Between the battery bay and the drive bay of a tracked carrier stands a wall that carries two cooling fans; 50 are needed a year. Across and up from the vehicle's centreline at ground level, in mm, the floor is at 81 and the 2 mm steel hull sides are at ±224. Rails fill the upper corners, inward to ±174 and down to 346. A cross tube, 20 mm high with its top at 371 and 4 mm corner radii, lies against the wall's front face. The fans are 120 mm square with a 115.6 mm bore and M4 screws on a 105 mm square, centred at (±156, 205) on the rear face. Fingers must not reach their blades from the front. Heavy leads pass at (±70, 326) in bought grommets for 40 mm holes. Water on the floor must be able to run past.

The wall is welded to floor, hull sides and cross tube, so it is S235 sheet, 2 mm like the hull sides, laser-cut and coated with the hull.

Its outline fits round the rails. The top edge is at 361, halfway up the cross tube, where the tube's face is flat and takes a weld. The two lower corners are cut off by 15 mm, which lets water through along the hull sides.

The grilles are cut in the sheet itself, which saves two bought guards and their fitting. Each has sixteen upright slots, 4 mm wide at 7 mm pitch, so 3 mm bars remain. The blades turn only 3 mm behind the wall's front face, and ISO 13857 asks for 2 mm between a slot this wide and the danger, so a fingertip stops short of them. A whole finger doesn't pass 8 mm either, but a fingertip goes in: slots that wide need 20 mm of distance, and would miss the brief's need by 17 mm. The slots' ends follow the fan's bore, and about 55 per cent of that circle stays open; 8 mm slots with the same bars would leave about 69 per cent.

Fan screws get 4.5 mm holes, the grommets 40 mm. All of it comes off the laser in one cut, with no bending or drilling.

The part in build123d (millimetres):

```python
"""Bulkhead. Carries the drive bay's fans."""

import math
from collections import namedtuple
from build123d import *

SIDES = (1, -1)  # left, right
CLEAR = {3: 3.4, 4: 4.5, 5: 5.5, 6: 6.6, 8: 9, 10: 11, 12: 13.5, 16: 17.5}  # ISO 273 medium
Fan = namedtuple("Fan", "size t pitch bore hub strut struts blades")
FOOT_Z = 371
HULL_HALF, SIDE_T, BELLY_T = 226, 2, 3
INSIDE_HALF = HULL_HALF - SIDE_T
FLOOR_Z = 78
FLOOR_TOP = FLOOR_Z + BELLY_T
WAIST_W, WAIST_H = 50, 25
WAIST_TOP = FOOT_Z
TIE_H = 20
BULKHEAD_T = 2
LIMBER = 15
BULKHEAD_PORTS = [(side * 70, 326) for side in SIDES]
HOUSING_X = 212
GEARBOX_W = 112
MOTOR_X = HOUSING_X - GEARBOX_W / 2
BAY_FAN, BAY_FAN_Z = Fan(size=120, t=38, pitch=105, bore=115.6, hub=54, strut=4.5, struts=4, blades=5), 205  # one blows along each motor


def grid(middle, across, along):
    """Four points round a middle."""
    return [(middle[0] + i * across / 2, middle[1] + j * along / 2) for i in (-1, 1) for j in (-1, 1)]


def outline(points):
    """A polygon; a third number rounds that corner."""
    turning = sum(a[0] * b[1] - b[0] * a[1] for a, b in zip(points, [*points[1:], points[0]]))
    with BuildSketch() as shape:
        Polygon(*[p[:2] for p in (points if turning > 0 else points[::-1])], align=None)
        for x, y, r in (p for p in points if len(p) == 3 and p[2]):
            fillet(shape.vertices().sort_by_distance((x, y, 0))[0], r)
    return shape.sketch


GROMMET_HOLE = 40
BAY_FAN_SCREWS = [p for side in SIDES for p in grid((side * MOTOR_X, BAY_FAN_Z), BAY_FAN.pitch, BAY_FAN.pitch)]
GRILLE_W, GRILLE_PITCH, GRILLE_SLOTS = 4, 7, 16  # too narrow for a fingertip to reach the blades

under, inner, top = WAIST_TOP - WAIST_H, INSIDE_HALF - WAIST_W, WAIST_TOP - TIE_H / 2
half = [(INSIDE_HALF - LIMBER, FLOOR_TOP), (INSIDE_HALF, FLOOR_TOP + LIMBER), (INSIDE_HALF, under), (inner, under), (inner, top)]
with BuildSketch() as grille:
    for k in range(GRILLE_SLOTS):
        x = (k - (GRILLE_SLOTS - 1) / 2) * GRILLE_PITCH
        with Locations((x, 0)):
            SlotCenterToCenter(2 * math.sqrt(((BAY_FAN.bore - GRILLE_W) / 2) ** 2 - x**2), GRILLE_W, rotation=90)
with BuildPart() as wall:
    with BuildSketch():
        add(outline([*half, *[(-x, z) for x, z in half[::-1]]]))
        with Locations(*[(side * MOTOR_X, BAY_FAN_Z) for side in SIDES]):
            add(grille.sketch, mode=Mode.SUBTRACT)
        for places, d in ((BAY_FAN_SCREWS, CLEAR[4]), (BULKHEAD_PORTS, GROMMET_HOLE)):
            with Locations(*places):
                Circle(d / 2, mode=Mode.SUBTRACT)
    extrude(amount=BULKHEAD_T)

result = wall.part
```
